The two wing halves of a 1.8 m model glider plug onto a single straight member that passes through the fuselage. The buyer pushes it in by hand at the field and pulls it out again. In the fuselage it runs through a sleeve of 9.2 mm bore, 53 mm long; in each wing it enters a fitting of 9.15 mm bore, 27 mm from the centre line, and then a tube of 9.2 mm bore. A plug closes each wing tube 250.4 mm from the centre line. In a 5 g pull-out the member is bent by 12.3 N m at the wing roots. It should be light, and we can't get glass or carbon fibre tube. We need 6,000 a year.

Bending at the root settles this piece. The bores allow 9 mm outside, with 0.15 mm of play at the tightest place, so it slides by hand. With a 7 mm bore the section modulus is 45.4 mm³, and 12.3 N m gives 271 MPa. 6061-T6 typically yields at about 275 MPa, but only about 240 MPa is guaranteed. The load can exceed that by 13%, and a tube from a weak batch would stay bent after 4.4 g. So the piece is drawn tube of 7075-T6, which yields at 455 MPa or more, 1.7 times the stress.

A solid 9 mm rod would be stronger but would weigh 89 g against 35 g for the tube, both in 7075-T6.

The length is 500 mm. That leaves 0.4 mm at each plug, so the tube can't creep into one wing and leave the other short. It is stock tube sawn to length, with no hole anywhere to weaken it. The outer edges have a 0.5 mm chamfer, which finds the bores and does not scrape them.

The part in FreeCAD (millimetres):

```python
"""Joiner, of drawn 7075-T6 tube. z runs along it from one end; the fuselage's centre line is at z = 250."""

import FreeCAD as App
import Part
from FreeCAD import Vector

JOINER_D, JOINER_BORE, JOINER_L, JOINER_CHAMFER = 9, 7, 500, 0.5


def tube(outside, bore, length):
    piece = Part.makeCylinder(outside / 2, length)
    if bore:
        piece = piece.cut(Part.makeCylinder(bore / 2, length))
    return piece


joiner = tube(JOINER_D, JOINER_BORE, JOINER_L)
outer_rims = [
    e for e in joiner.Edges
    if isinstance(e.Curve, Part.Circle) and abs(e.Curve.Radius - JOINER_D / 2) < 1e-6
]
joiner = joiner.makeChamfer(JOINER_CHAMFER, outer_rims)

result = joiner
Part.show(result)
```
